Design the rail that a 40 kg robot arm is bolted down to. Two of these lie across a table, 190 mm apart, and we need 3,000 a year.

What it meets, measured from its middle:
- Below: two beams, 80 mm wide, centred at 212 mm to either side, with 8 mm T-slots centred at 232 mm.
- At each of those slots: two die-cast gussets, one in front of the rail and one behind it. Each takes one M8 screw into the slot in the rail's side and one into the beam.
- Above: the arm's cast foot, 15 mm thick, with 9 mm holes at 100 mm to either side.
- In front: a deck 30 mm thick, whose underside is level with the beams' tops. The foot reaches 3 mm over it and mustn't touch it.

What it must do:
- Take 1.0 kN up or down at each foot hole when the arm brakes hard, and give no more than 0.4 mm there.
- Let the fitter set the arm sideways before tightening.
- Keep the foot no higher than 50 mm above the beams.

The foot has to clear a 30 mm deck and stay under 50, so a 40 mm rail fits, with 10 mm to spare over the deck. I use 40 x 40 slotted profile in 6063-T6, sawn to 504 mm, flush with the beams' outer faces, and anodised.

The slot along the top takes M8 slot nuts for the foot. They slide, which gives the sideways setting, and no hole has to be drilled to match the casting.

Lifting is the worse case, because the rail is then held only at the beams' outer slots, 464 mm apart. Each bolt is 132 mm from its support: 1,000 x 0.132 = 132 N m. With about 141,000 mm⁴ that is 132,000 x 20 / 141,000 = 19 MPa, so strength is no issue. The bend at the bolts is about 0.26 mm, inside the limit but the softest link under the arm.

The part in CadQuery (millimetres):

```python
"""Cross rail. It stands along z, from one end at z = 0; the middle that the brief measures from is at z = 252."""

import cadquery as cq

STAND_HALF = 252
RAIL = 40
SLOT_40 = (4, 20, 6.5, 12.5)
SLOT_OPEN = 8.2
CORE_HOLE = 6.8

length = 2 * STAND_HALF

bar = (
    cq.Workplane("XY")
    .box(RAIL, RAIL, length, centered=(True, True, False))
    .edges("|Z")
    .chamfer(1.5)
    .faces(">Z")
    .workplane()
    .hole(CORE_HOLE)
)

lip, wide, step, deep = SLOT_40
notch = [(SLOT_OPEN / 2, 0), (SLOT_OPEN / 2, lip), (wide / 2, lip), (wide / 2, step), (wide / 2 - deep + step, deep)]
notch = [(-u, v) for u, v in notch] + notch[::-1]
slot = cq.Workplane("XY", origin=(0, -RAIL / 2, 0)).polyline(notch).close().extrude(length)

for k in range(4):
    bar = bar.cut(slot.rotate((0, 0, 0), (0, 0, 1), 90 * k))

result = bar
```
